- Springy front half of a prosthetic foot, which also measures the load on the ball of the foot. 5 a year.
- Datum: rear end of the beam's underside; x runs along the beam.
- Support: a flat seat under it up to x 30. Two M6 countersunk screws from above at x 23, y ±11.
- Load: 1130 N upward at x 120, with a safety factor of two, at every step.
- Strain gauges, 6 x 3 mm, glued above and below at x 37, y ±10. The lower ones' wires must come up through the beam.
- A cover on top, held by M2.5 screws at x 29, y 0 and at x 73, y ±4.
- The foot shell leaves 48.4 mm of width.
- Inside the shell it is dry.

This is a cantilever, so it is thick at the root and lighter toward the tip. The plate is 120 x 48 x 10 mm, and a pad adds 4 mm from x 8 to 55, then ramps out by x 69. The pad also takes the screws' countersinks.

Two rows of 10 mm holes lighten it. The pair at x 66 is the weakest: 1130 × 54 = 61 N m on at least 28 x 10 mm of metal gives 131 MPa at most, and I estimate 190 MPa at the hole edges. The beam is of titanium Ti-6Al-4V, which yields above 800 MPa, over four times as much. Fatigue decides the material: each step takes the hole edges from 0 to 190 MPa, which is 95 ± 95. Aluminium 7075-T6 yields near 500 MPa and would keep a factor of two against yielding, but with an endurance of about 160 MPa and a strength of 570 MPa its factor against fatigue is only 1 / (95/160 + 95/570) = 1.3. For titanium, with about 400 MPa as milled and 900 MPa, it is 1 / (95/400 + 95/900) = 2.9. At 226 g the beam is some 80 g heavier than in aluminium, and 1.6 times as stiff; its endurance is to be tested. Grooves in the edges lie at mid-thickness, where bending hardly loads the metal.

The underside is in tension, so the cover's threads are blind. One 3.5 mm hole between the gauges brings the lower wires up. It is milled, and left bare for the gauges' glue.

The part in OpenSCAD (millimetres):

```openscad
// Toe beam. Cantilever under the ball of the foot, thick at its root, and
// lightened by two rows of holes and a groove in each edge; 190 MPa with the
// wearer on its tip, at every step, so it is of titanium Ti-6Al-4V.

$fn = 192;
eps = 0.01;

PITCH = 0.45;  // of the M2.5 threads
CLEAR = 6.6;  // for the M6 screws
TOE = [120, 48, 10];
TOE_HOLES = [for (k = [0:4], y = [-12.5, 12.5]) [108 - 14 * k, y]];
// thickens the root, under the cover: start, and both ends of its ramp
TOE_PAD = [8, 55, 69];
TOE_PAD_Y = 19.5;
TOE_PAD_T = 4;
TOE_SCREWS = [[23, -11], [23, 11]];
TOE_COVER_SCREWS = [[73, -4], [73, 4]];
TOE_PAD_SCREW = [29, 0];
TOE_SIDE_HOLES = [10, 19];
TOE_SIDE_HOLE = [3.5, 4];  // diameter, depth
TOE_TIP_SLOT = [1.5, 3];  // depth, length of its straight floor
TOE_COVER_TAP = 5;
// ends of the cutter's run, its diameter, the web's half width, floor, roof
TOE_GROOVE = [62, 96, 40, 13, 3, 6.5];
TOE_GAUGE_X = 37;
TOE_TOP = TOE[2] + TOE_PAD_T;
TOE_COVER_SEATS = [
    for (p = TOE_COVER_SCREWS) [p.x, p.y, 0],
    [TOE_PAD_SCREW.x, TOE_PAD_SCREW.y, TOE_PAD_T]
];

// A hole from the origin down; mouth is the diameter of its 90 degree countersink.
module bore(d, depth, mouth = 0) {
    translate([0, 0, -depth])
        cylinder(d = d, h = depth + eps);
    if (mouth > 0)
        translate([0, 0, -(mouth - d) / 2])
            cylinder(r1 = d / 2, r2 = mouth / 2 + eps, h = (mouth - d) / 2 + eps);
}

// A blind thread, with its tap drill two pitches deeper.
module tapped(size, depth, pitch) {
    bore(size, depth);
    bore(size - pitch, depth + 2 * pitch);
}

// The path of a cutter of diameter d from a to b.
module slot(a, b, d) {
    hull()
        for (p = [a, b])
            translate(p) circle(d = d);
}

module plate() {
    linear_extrude(TOE[2])
        hull()
            for (hand = [-1, 1]) {
                translate([2, hand * (TOE[1] / 2 - 2)]) circle(2);
                translate([TOE[0] - 14, hand * (TOE[1] / 2 - 14)]) circle(14);
            }
}

module pad() {
    start = TOE_PAD[0];
    crest = TOE_PAD[1];
    end = TOE_PAD[2];
    root = TOE[2] - 1;  // sunk into the plate

    intersection() {
        linear_extrude(TOE_TOP + 1)
            hull() {
                for (hand = [-1, 1])
                    translate([start + 3, hand * (TOE_PAD_Y - 3)]) circle(3);
                translate([end - 1, -TOE_PAD_Y]) square([1, 2 * TOE_PAD_Y]);
            }
        rotate([90, 0, 0])
            linear_extrude(TOE[1], center = true)
                polygon([
                    [start - 1, root], [end, root], [end, TOE[2]],
                    [crest, TOE_TOP], [start - 1, TOE_TOP]
                ]);
    }
}

module grooves() {
    x0 = TOE_GROOVE[0];
    x1 = TOE_GROOVE[1];
    d = TOE_GROOVE[2];
    web = TOE_GROOVE[3];
    floor_z = TOE_GROOVE[4];
    roof_z = TOE_GROOVE[5];
    tip_x = TOE[0] - TOE_TIP_SLOT[0] + d / 2;

    translate([0, 0, floor_z])
        linear_extrude(roof_z - floor_z) {
            for (hand = [-1, 1])
                slot([x0, hand * (web + d / 2)], [x1, hand * (web + d / 2)], d);
            slot([tip_x, -TOE_TIP_SLOT[1] / 2], [tip_x, TOE_TIP_SLOT[1] / 2], d);
        }
}

difference() {
    union() {
        plate();
        pad();
    }

    grooves();

    for (p = TOE_HOLES)
        translate([p.x, p.y, TOE_TOP]) bore(10, TOE_TOP + eps);
    for (p = TOE_SCREWS)
        translate([p.x, p.y, TOE_TOP]) bore(CLEAR, TOE_TOP + eps, 13.5);

    // blind, so that no thread reaches the underside, which is in tension
    for (p = TOE_COVER_SEATS)
        translate([p.x, p.y, TOE[2] + p.z]) tapped(2.5, TOE_COVER_TAP, PITCH);

    // way for the lower gauges' wires
    translate([TOE_GAUGE_X, 0, TOE_TOP]) bore(3.5, TOE_TOP + eps);

    for (hand = [-1, 1], x = TOE_SIDE_HOLES)
        translate([x, hand * TOE[1] / 2, TOE[2] / 2])
            rotate([-90 * hand, 0, 0])
                bore(TOE_SIDE_HOLE[0], TOE_SIDE_HOLE[1]);
}
```
